- Two of these, at the ends of a vacuum gripper's frame, carry its two suction panels.
- Datum: the bar's middle.
- Four panel hangers come up from below at ±53 and ±279 mm. Each is a tube 14.3 mm outside with an M8 screw down through it. The screw's head must not crush this part.
- Four steel frame bars, 31.75 mm square, meet one side square-on at ±100 and ±292 mm and are joined for good. Those at ±100 lead to the robot.
- Load at rest: 100 kg of cartons on one 13 kg panel, so 550 N on this bar, shared by the two hangers on that side. In the fastest swings tipping raises the pull on an outer hanger to 1.5 kN.
- Weight comes off the payload.
- 800 a year.

The outer hanger sets the bending: 1500 N × 179 mm = 269 N m at the frame bar. Square tube, 31.75 mm with a 2 mm wall, has a section modulus of 2070 mm³ and sees 130 MPa there. The hanger holes weaken it further, so its life under fast swings has to be tested. The side matches the frame bars, so the faces are flush for welding. S235 tube needs only sawing and drilling.

The holes differ above and below. The lower wall has 15 mm holes that let the hanger tube in; the upper wall has 9 mm holes for the M8 screw. The hanger thus bears on the inside of the upper wall, and the screw clamps that wall alone. A hanger that stopped at the lower wall would let the screw squeeze the hollow section.

At 624 mm long, the bar runs 4 mm past the outer frame bars, which gives their welds a ledge.

CAD program (build123d, mm):

```python
"""Cross bar, along z from its middle; its upper wall faces +y."""

from typing import NamedTuple
from build123d import *

LEAD_IN = 0.8  # chamfer at the mouth of a seat
SLOT_RUN, SLOT_PLAY = 2, 0.02  # of two locators the second stands in a slot, so much longer and wider than its dowel, that points at the first
PITCH = {3: 0.5, 4: 0.7, 5: 0.8, 6: 1, 8: 1.25, 10: 1.5, 12: 1.75, 16: 2, 20: 2.5}
CLEAR = {3: 3.4, 4: 4.5, 5: 5.5, 6: 6.6, 8: 9, 10: 11, 12: 13.5, 16: 17.5, 20: 22}
X = Vector(1, 0, 0)
Y = Vector(0, 1, 0)


def facing(way, x=0, y=0, z=0, across=None):
    """A place whose z points along way."""
    return Location(Plane((x, y, z), x_dir=across or (Y if abs(way.X) > 0.9 else X), z_dir=way))


def both(*sizes):
    return [side * size for size in sizes for side in (-1, 1)]


class Holes(NamedTuple):
    """Like holes, each going in against the z of its place. kind: drilled, blind, pointed, tapped, tapped through, reamed, dowel (reamed blind), slot (for a dowel, along x), groove, or seat (bored, with a lead-in)."""
    kind: str
    places: list
    d: float
    depth: float
    sunk: float = 0  # diameter of a countersink


def tap_drill(d):
    return round(d - PITCH[d] + 0.01, 1)


FRAME_TUBE = (31.75, 2)
FRAME_W = 624
PANEL_X = 166
STUD_X = 113


def prism(plane, outline, height):
    with BuildPart() as block:
        with BuildSketch(plane):
            add(outline)
        extrude(amount=height)
    return block.part


def revolved(profile, place=Location(), r=0):
    """A body of revolution about the z of its place, from (radius, z) corners; r rounds those off the axis."""
    with BuildPart() as body:
        with BuildSketch(Plane.XZ) as half:
            Polygon(*profile, align=None)
            if r:
                fillet(half.vertices().filter_by(lambda v: v.X > 0), r)
        revolve(axis=Axis.Z)
    return body.part.moved(place)


def dowel_slot(d):
    with BuildSketch() as outline:
        SlotCenterToCenter(SLOT_RUN, d + SLOT_PLAY)
    return outline.sketch


def drill(*sets):
    """Cuts sets of holes in the piece that is being built."""
    for kind, places, d, depth, sunk in sets:
        mouth = LEAD_IN if kind == "seat" else max(sunk - d, 0) / 2
        profile = [(0, 0), (d / 2 + mouth, 0), *[(d / 2, -mouth)] * bool(mouth), (d / 2, -depth)]
        if kind == "tapped":
            profile += [(tap_drill(d) / 2, -depth), (tap_drill(d) / 2, -depth - 3 * PITCH[d])]
        profile.append((0, profile[-1][1] - (0.3 * d if kind in ("pointed", "dowel") else 0)))
        cutter = prism(Plane.XY, dowel_slot(d), -depth) if kind == "slot" else revolved(profile)
        with Locations(*places):
            add(cutter, mode=Mode.SUBTRACT)


def box_tube(width, height, wall, length):
    """A length of rectangular tube along z."""
    with BuildPart() as tube:
        with BuildSketch():
            RectangleRounded(width, height, 2 * wall)
            RectangleRounded(width - 2 * wall, height - 2 * wall, wall, mode=Mode.SUBTRACT)
        extrude(amount=length / 2, both=True)
    return tube.part


STUD_XS = [panel + x for panel in both(PANEL_X) for x in both(STUD_X)]
CROSS_BAR_HOLES = [Holes("drilled", [facing(Y * side, 0, side * FRAME_TUBE[0] / 2, x) for x in STUD_XS], d, FRAME_TUBE[1]) for side, d in ((1, CLEAR[8]), (-1, 15))]

with BuildPart() as bar:
    add(box_tube(FRAME_TUBE[0], *FRAME_TUBE, FRAME_W))
    drill(*CROSS_BAR_HOLES)

result = bar.part
```
